On a robot's driven wheel, this cap closes the outer cover and holds the magnet that an angle sensor on the fixed axle reads. The cover has a recess 75 mm across and 2.5 mm deep with a 32.0 mm bore in its floor; measured inward from that floor, the sensor's board lies at 5.4 mm, its two screw heads reach up to 3.8 mm within 8.3 mm of the axis, and the face of the magnet, 6 mm in diameter and 2.5 mm thick, belongs at 2.5 mm. The cap turns with the wheel at up to 214 rpm, keeps mud and water out, takes knocks from stones, and is needed 200 times a year.

Magnet and seal both ask for a part that runs true with the wheel, so disc, spigot and magnet pocket are turned about one axis. The material is 6061, which doesn't disturb the magnet's field, and it is anodised.

The disc is 70 mm across and 2.5 mm thick. It lies flush in the recess, with a 2.5 mm gap round it, so no edge stands out for stones to catch. The spigot is 4.5 mm long and 0.09 mm larger than the bore. It is pressed in and needs no screws that could let water through. A taper on its end starts it straight.

A hollow 26 mm wide and 2.0 mm deep in the spigot clears the sensor's screw heads by 1.3 mm. In its floor a 6.1 mm pocket, 2.5 mm deep, takes the magnet with adhesive. The magnet then lies flush, 2.9 mm above the board, with 2.5 mm of metal left in front.

The model, in CadQuery:

```python
"""Hub cap. z is the wheel's axis and points outward; the floor of the cover's recess lies at z = 51."""

import cadquery as cq

FACE_Z = 53.5
DISC_R = 35
DISC_T = 2.5
CAP_BORE_R, CAP_SPIGOT_Z, CAP_HOLLOW = 16, 46.5, (13, 48.5)
PRESS = 0.015

CAP_BACK = [(CAP_BORE_R - 0.4, CAP_SPIGOT_Z), (CAP_BORE_R + 3 * PRESS, CAP_SPIGOT_Z + 0.7), (CAP_BORE_R + 3 * PRESS, FACE_Z - DISC_T), (DISC_R, FACE_Z - DISC_T)]
CAP_FRONT, SENSOR_MAGNET = [(DISC_R - 0.7, FACE_Z), (DISC_R, FACE_Z - 0.7)], (6, 2.5)

result = (
    cq.Workplane("XZ")
    .polyline([(0, FACE_Z), *CAP_FRONT, *CAP_BACK[::-1], (CAP_HOLLOW[0], CAP_SPIGOT_Z), CAP_HOLLOW, (0, CAP_HOLLOW[1])])
    .close()
    .revolve(360, (0, 0, 0), (0, 1, 0))
    .copyWorkplane(cq.Workplane("XY", origin=(0, 0, CAP_HOLLOW[1])))
    .circle((SENSOR_MAGNET[0] + 0.1) / 2)
    .cutBlind(SENSOR_MAGNET[1])
)
```
